Drive reaches a floor robot's axle through a right-angle pair, of which this is the larger, upper member, turning at up to 102 rpm. Measured up from the point where the vertical spindle and the 2 mm axle cross, the nylon spindle ends at 4.8 mm, is about 4.7 mm across there with a flat 1.9 mm from its axis, and has a 1.8 mm screw pilot in its end; the roof of the swinging axle housing lies at 7.8, and the part must keep that housing from dropping when the robot is lifted. Its mate is a nylon pinion of 12 teeth, module 0.6, pressure angle 20 degrees, shifted out by 0.3 module, lying 4.8 to 7.4 mm out along the axle, which must turn twice as fast; a complete jam puts 0.12 N m on the spindle for up to 2 seconds, and 200,000 are made a year.

Doubling the speed of a 12-tooth mate takes 24 teeth. They are shifted in by 0.3 module to suit a pinion shifted out. Acetal runs against the pinion's nylon.

The teeth reach a radius of 7.4 and stand on a web whose underside is at 3.4. The head of a 2.2 mm pan-head screw fits under the web and clears the axle by about 0.6. The screw only keeps the wheel on, while a socket 2.9 deep, with two opposite flats, carries the torque.

An 8 mm hub rises to 7.7, so the axle housing can drop only 0.1 before it rests on the hub.

The socket is the weak place, and two flats share its load. In a full jam the edge of a single flat would see 3 x 120/(2.9 x 1.36²), about 67 MPa. Acetal yields at about 65 and the spindle's nylon, once moist, at about 45, so a jam could round off the spindle's flat. A second flat, opposite the first and equally far from the axis, halves the pressure to about 34 MPa. The spindle must match, as with its one flat it won't enter this socket: its designer is asked for a second flat opposite the first, also 1.9 from the axis and 3 long from the spindle's end. The two-second limit still matters, and a stall test must confirm it. All teeth lie on one side, so the mould opens straight.

The model, in FreeCAD:

```python
"""Bevel wheel. Heights count from the floor, 10 below the point where spindle and axle cross; only BEVEL_WEB and BEVEL_BACK count from that point."""

import FreeCAD as App
import Part
from FreeCAD import Vector
from math import acos, atan, cos, degrees, pi, radians, sin, sqrt, tan


def polar(r, angle, z):
    return Vector(r * cos(radians(angle)), r * sin(radians(angle)), z)


DRAFT = 0.6
PLAY = 0.1
CLEAR_S = 2.5
WHEEL_D = 20
Z_AXLE = WHEEL_D / 2
Z_TURRET = 17.8
SLEEVE_D = 8
BEVEL_MODULE = 0.6
SHIFT = 0.3
BACKLASH = 0.08
PINION_Z = 12
BEVEL_Z = 24
BEVEL_IN = 4.8
BEVEL_OUT = 7.4
BEVEL_WEB = 3.4
BEVEL_BACK = 5.8
SPINDLE_D = 5
SPINDLE_FLAT = 1.9
Z_SPINDLE = 14.8


def lean(height, draft=DRAFT):
    return abs(height) * tan(radians(draft))


def double_d(d, flat, z0, z1):
    """A cylinder with two opposite flats, each that far from the axis."""
    cylinder = Part.makeCylinder(d / 2, z1 - z0, Vector(0, 0, z0))
    return cylinder.common(Part.makeBox(2 * flat, 2 * d, z1 - z0, Vector(-flat, -d, z0)))


def flank(teeth, module, shift):
    """An involute flank of 20 degrees, from root to tip: radius, and half the tooth's angle there."""
    r, pressure = module * teeth / 2, radians(20)
    base, root, tip = r * cos(pressure), r - module * (1.25 - shift), r + module * (1 + shift)
    half = (module * (pi / 2 + 2 * shift * tan(pressure)) - BACKLASH) / (2 * r) + tan(pressure) - pressure
    radii = [root, root + 0.4 * (tip - root), tip]
    return [(rho, degrees(half - tan(a) + a)) for rho in radii for a in [acos(base / rho)]]


def toothed(teeth, side, z):
    """The outline of a wheel from one flank, with a tooth on +x."""
    pitch = 360 / teeth
    edges = []
    for k in range(teeth):
        up = [polar(r, k * pitch - a, z) for r, a in side]
        down = [polar(r, k * pitch + a, z) for r, a in reversed(side)]
        following = polar(side[0][0], (k + 1) * pitch - side[0][1], z)
        edges += [
            Part.Arc(*up).toShape(),
            Part.LineSegment(up[-1], down[0]).toShape(),
            Part.Arc(*down).toShape(),
            Part.LineSegment(down[-1], following).toShape(),
        ]
    return Part.Wire(edges)


def bevel(teeth, mate, shift, z0, z1):
    """Straight bevel teeth between two planes, running to the apex at the origin."""
    cone, distance = atan(teeth / mate), BEVEL_MODULE * sqrt(teeth ** 2 + mate ** 2) / 2
    virtual = teeth / cos(cone)
    side = [(tan(cone + atan((rho - BEVEL_MODULE * virtual / 2) / distance)), a / cos(cone)) for rho, a in flank(virtual, BEVEL_MODULE, shift)]
    return Part.makeLoft([toothed(teeth, [(r * z, a) for r, a in side], z) for z in (z0, z1)], True, True)


def bevel_crown():
    blank = Part.makeCylinder(BEVEL_OUT, BEVEL_BACK - 1, Vector(0, 0, 1))
    recess = Part.makeCone(BEVEL_IN + 0.4, BEVEL_IN + 0.3, BEVEL_WEB - 1, Vector(0, 0, 1))
    return bevel(BEVEL_Z, PINION_Z, -SHIFT, 2, BEVEL_BACK + 0.2).common(blank.cut(recess))


def make_bevel_wheel():
    gear = bevel_crown().translated(Vector(0, 0, Z_AXLE))
    z_back, z_top = Z_AXLE + BEVEL_BACK, Z_TURRET - PLAY
    sleeve = Part.makeCone(SLEEVE_D / 2 + lean(z_top - z_back), SLEEVE_D / 2, z_top - z_back, Vector(0, 0, z_back))
    gear = gear.fuse(sleeve)
    # Socket: two flats, as a jam on one alone would crush the spindle's nylon
    gear = gear.cut(double_d(SPINDLE_D - 0.2, SPINDLE_FLAT + 0.04, Z_SPINDLE, z_top))
    z_web = Z_AXLE + BEVEL_WEB
    return gear.cut(Part.makeCylinder(CLEAR_S / 2, Z_SPINDLE - z_web, Vector(0, 0, z_web)))


result = make_bevel_wheel()
Part.show(result)
```
